Design the upright for a 20-ton shop press; two per press, 3,000 a year. It ties the head to the bed in tension: 98 kN at the rating, 106 kN when the relief valve opens. Heights are from the floor, depths from the upright's outer face.

- Head: two channels, 82.4 apart, embrace it from 1,362 to 1,462. M16 bolts at 1,389.5 and 1,434.5, 29 deep, on both sides.
- Bed: a loose 20 mm pin runs through from front to back, 25 deep, at seven heights from 82 in steps of 127.
- Foot: an angle on the outer face, with two M12 bolts at 30, 18 either side of the middle.
- Spreader: the same bolts hold a 4 mm tab inside, from 8 to 48 high. It is 48 wide where it touches, widening to 62, and must seat 4 from the outer face.
- A carriage guide slides along it, 83.5 wide inside, its back 52.5 deep.

Damp garage.

A stock channel opening inward gives two flanges for pins and bolts and a web for the foot, so I take UPE 80, sawn to 1,462 and powder-coated. It fits the 82.4 and 83.5 gaps.

At a pin hole 699 mm² is left: 98,000 / 699 = 140 MPa. The pin pulls 9.8 mm off the net section's centre, which adds about 152. At 292 MPa S235 is out and S355 holds. Beside the lower head bolt I estimate 330 MPa, which reaches yield at 106 kN, so that spot needs a strain gauge.

Pin holes are 22, so a loose pin goes in easily. Their edges stay 14 from the outer face, clear of the root radius. Bolt holes are 17.5 and 13.5. Both flanges are drilled in one jig so that they match.

A seat 60 wide and 60 high is milled inside the foot, leaving 4 mm of web for the tab.

CAD program (CadQuery, mm):

```python
"""Post."""

import cadquery as cq

HEIGHT, HALF_WIDTH = 1462, 300
POST_W, POST_FLANGE, POST_WALL = 80, 50, 7  # EN 10365 UPE 80, drawn with an even wall of the same strength
BEAM_H = 100
POST_ROOT = 14  # a post's web and root radius; holes and washers keep clear of them
POST_WEB = 4  # UPE 80's web; the spreader spans from one to the other
SEAT_W, SEAT_H, SEAT_R = 60, 60, 11  # a spreader tab's seat, milled flat to that web's thickness
HEAD_BOLT_X = HALF_WIDTH - POST_ROOT - 15
HEAD_BOLT_GAP = 45
M16_HOLE = 17.5
M12_HOLE = 13.5
PIN_HOLE = 22
LEVELS, LEVEL_PITCH, FIRST_LEVEL = 7, 127, 82
FOOT_BOLT_Y, FOOT_BOLT_Z = 18, 30
HEAD_Z = HEIGHT - BEAM_H / 2
HEAD_BOLT_ZS = (HEAD_Z - HEAD_BOLT_GAP / 2, HEAD_Z + HEAD_BOLT_GAP / 2)
LEVEL_ZS = [FIRST_LEVEL + k * LEVEL_PITCH for k in range(LEVELS)]
PIN_X = HALF_WIDTH - POST_ROOT - PIN_HOLE / 2


def channel(width, flange, wall, length):
    inside = (
        cq.Workplane("XY", origin=(0, wall, 0))
        .box(width - 2 * wall, flange, length, centered=(True, False, False))
    )
    return cq.Workplane("XY").box(width, flange, length, centered=(True, False, False)).cut(inside)


POST_HOLES = [(HALF_WIDTH - PIN_X, z, PIN_HOLE) for z in LEVEL_ZS] + [(HALF_WIDTH - HEAD_BOLT_X, z, M16_HOLE) for z in HEAD_BOLT_ZS]
FOOT_HOLES = [(-FOOT_BOLT_Y, FOOT_BOLT_Z), (FOOT_BOLT_Y, FOOT_BOLT_Z)]

post = channel(POST_W, POST_FLANGE, POST_WALL, HEIGHT)
for y, z, d in POST_HOLES:
    post = post.cut(cq.Workplane("YZ").center(y, z).circle(d / 2).extrude(POST_W, both=True))

foot_holes = cq.Workplane("XZ").pushPoints(FOOT_HOLES).circle(M12_HOLE / 2).extrude(-POST_WALL)
seat = (
    cq.Workplane("XZ", origin=(0, POST_WEB, 0))
    .rect(SEAT_W, 2 * SEAT_H)
    .extrude(POST_WEB - POST_WALL)
    .edges("|Y")
    .fillet(SEAT_R)
)

result = post.cut(foot_holes).cut(seat)
```
